- Links guide block, belt and table of an enclosed slide. Datum: top of guide block, centre.
- Guide block: 44 wide, M5 threads at ±18 lengthwise, ±16 across.
- Body around it: inner walls at ±33; lips from 17 to 21 up leave a 34 wide opening.
- Buffers: 15 diameter, at ±24, 8 up, at both travel ends; contact faces 48 apart.
- Two belt clamps, 28 wide, 27.5 to 57.5 from centre, tops 17.5 up; each is drawn in by two M4 screws at ±6, 13.7 up, and tends to tip its outer end upward.
- Table: underside 24 up, M5 screws at ±18, ±29.
- Strip guide: 30 wide, 5 thick, base 26 up, M3 at ±9 across.
- Loads: 875 N from a belt end; 4.4 kN at the buffers in the worst overrun.
- 500 a year.

The opening divides this part into a broad base inside, a narrow neck through the lips and wings outside. One milled piece of 6061-T6 avoids a joint in the path of the 4.4 kN shock.

The base is 48 x 63 mm, so its ends cover the full face of both buffers and keep 1.5 mm to each wall. A 3 mm ledge locates the guide block's side. The neck is 32 mm wide, 1 mm clear of each lip. Under the wings it runs out to 100 mm length, and these overhangs stop the belt clamps from tipping up.

The wings are 66 mm wide and 7 mm thick, which gives the table's M5 screws a full thread. They stand 5 mm into the table and so locate it. A slot 30.2 mm wide, lengthwise through their top, beds the strip guide. The M4 threads are 12 mm deep, so the clamps can be drawn in as the belt stretches. Finish is black anodising.

The part in CadQuery (millimetres):

```python
"""Saddle. Its seat on the guide block is at z = 0. The belt adjusters lie under the ends of its neck."""

import math
import cadquery as cq

HEIGHT = 75
AXIS_Z = HEIGHT / 2
PITCH = {3: 0.5, 4: 0.7, 5: 0.8, 6: 1.0}
CLEAR = {3: 3.4, 4: 4.5, 5: 5.5}
CBORE_D = 9.5  # for ISO 4762 M5
LEAD_IN = 0.5
RAIL_Z = 24
GUIDE_H = 30  # from the rail's seat to the block's top
GUIDE_W = 44
GUIDE_HOLES = [(a * 18, b * 16) for a in (-1, 1) for b in (-1, 1)]
BELT_PITCH = 5
BELT_BACK = 1  # outside the cords
TEETH = 32
LEAD = TEETH * BELT_PITCH
PITCH_R = LEAD / (2 * math.pi)
CORNER_R = 3.5  # left by the end mill in the table's pocket; the wings that enter it are rounded a little more
SADDLE_Z = RAIL_Z + GUIDE_H
SADDLE = (48, 63)  # its ends strike the buffers
SADDLE_TOP = 69.5
SADDLE_LEDGE = 3  # shoulder for the guide block, as wide as high
NECK = (100, 32)
WING = (SADDLE[0], 66)
WING_Z = (76, 83)
SADDLE_GRIP = 7  # under the screw heads
ADJUSTER = (30, 28, 7.5)
ADJUSTER_Z = round(AXIS_Z + PITCH_R + BELT_BACK, 2)
ADJUSTER_TOP = ADJUSTER_Z + ADJUSTER[2]
TENSION_Y = 6
TENSION_Z = ADJUSTER_Z + ADJUSTER[2] / 2
TENSION_THREAD = 12
PLATE_ROW = 29
PLATE_SCREWS = [(a * 18, b * PLATE_ROW) for a in (-1, 1) for b in (-1, 1)]
WING_PLAY = 0.1
STRIP_LIFT = 10  # by its guide
PAD = (WING[0], 30, 5)
PAD_Z = HEIGHT + STRIP_LIFT - PAD[2]
PAD_SCREW_Y = 9
PAD_THREAD = 7


def block(length, width, height, y=0, z=0):
    """A box that stands on z."""
    return cq.Workplane("XY", origin=(0, y, z)).box(length, width, height, centered=(True, True, False))


def tapped(body, plane, points, d, depth):
    """Blind threads, with their cores drilled three pitches deeper."""
    return (
        body.copyWorkplane(cq.Workplane(plane))
        .pushPoints(points)
        .hole(d, depth)
        .pushPoints(points)
        .hole(d - PITCH[d], depth + 3 * PITCH[d])
    )


base, roof, under, top = (z - SADDLE_Z for z in (SADDLE_TOP, ADJUSTER_TOP, *WING_Z))
pad_seat = PAD_Z - SADDLE_Z

wings = block(*WING, top - under, z=under).edges("|Z").fillet(CORNER_R + LEAD_IN)
saddle = (
    block(*SADDLE, base)
    .union(block(SADDLE[0], SADDLE_LEDGE, SADDLE_LEDGE, y=(GUIDE_W + SADDLE_LEDGE) / 2, z=-SADDLE_LEDGE))
    .union(block(SADDLE[0], NECK[1], roof))
    .union(block(*NECK, under - roof, z=roof))
    .union(wings)
    .cut(block(NECK[0], PAD[1] + 2 * WING_PLAY, PAD[2], z=pad_seat))
)
saddle = tapped(
    saddle,
    cq.Plane(origin=(0, 0, pad_seat), xDir=(1, 0, 0), normal=(0, 0, 1)),
    [(0, side * PAD_SCREW_Y) for side in (-1, 1)],
    3,
    PAD_THREAD,
)
saddle = (
    saddle.copyWorkplane(cq.Workplane("XY", origin=(0, 0, top)))
    .pushPoints(GUIDE_HOLES)
    .cboreHole(CLEAR[5], CBORE_D, top - SADDLE_GRIP)
    .pushPoints(PLATE_SCREWS)
    .hole(5, top - under)
)
for end in (-1, 1):
    saddle = tapped(
        saddle,
        cq.Plane(origin=(end * SADDLE[0] / 2, 0, TENSION_Z - SADDLE_Z), xDir=(0, 1, 0), normal=(end, 0, 0)),
        [(side * TENSION_Y, 0) for side in (-1, 1)],
        4,
        TENSION_THREAD,
    )

result = saddle
```
